- Holds the inner rings of two taper roller bearings 32008 (40 × 68 × 19 mm) apart on a wheel axle, so that a shaft nut can clamp them solidly.
- The rings' small ends face it. Against them it may be 46 mm across at most, to clear the roller cages.
- From the first ring's face, the second ring's face lies 52 mm along the axle.
- The axle between them is 40 mm, less 0.015.
- The housing round it is bored 61 mm, between shoulders for the outer rings that are 52 mm apart too, and grease must pass.
- Once clamped, the bearings should keep 0.05 mm of end float, so the length is finished to suit each set.
- Allow 20 kN of clamping force. It turns with the axle, at 30 rpm at most.
- Four to a machine, 24 a year.

Length is what matters here: any error goes straight into the bearings' float. A plain sleeve turned from each end gives two square faces, and either can be skimmed at assembly. It needs something to spare, though: at 52 mm, the same as between the housing's shoulders, nominal bearings have no float at all, and skimming only tightens them. So it is turned to 53 mm. At assembly, measure the float with the nut tight, face off all but 0.05 mm of that float, and chamfer the end again.

The bore is 40.3 mm, so it slides over the axle without locating on it. The outside is 45.5 mm, which leaves 7.75 mm all round for grease. Inside the 0.5 mm chamfers each face has 216 mm², so 20 kN makes 93 MPa, which C45 carries easily. The same force shortens the sleeve, once faced to about 52 mm, by 20,000 × 52 / (350 × 210,000) = 0.014 mm; measuring the float with the nut tight allows for that. Blackening protects it until it is greased.

A 48 mm outside is 2 mm too big for the bearings, and can rub on their roller cages. At 45.5 mm it stays within the 46 mm even when the sleeve sits 0.16 mm off centre. The model below is the sleeve as turned, so it reaches 1 mm past the second ring's place until it is faced.

The part in CadQuery (millimetres):

```python
"""Bearing spacer as turned, about the axle's line on z. The first ring's face lies at z = 61, the second's at z = 113 once the spacer is faced."""

import cadquery as cq

TAPER_BORE = 40
TAPER_W = 19
TAPER_X = (42, 132)

SPACER_D = 45.5  # clear of the roller cages
SPACER_SPARE = 1  # turned so much too long, and faced at assembly to leave 0.05 of end float
SPACER_X = TAPER_X[0] + TAPER_W, TAPER_X[1] - TAPER_W + SPACER_SPARE
SMALL_EDGE = 0.5

result = (
    cq.Workplane("XY", origin=(0, 0, SPACER_X[0]))
    .circle(SPACER_D / 2)
    .circle((TAPER_BORE + 0.3) / 2)
    .extrude(SPACER_X[1] - SPACER_X[0])
    .edges("%CIRCLE")
    .chamfer(SMALL_EDGE)
)
```
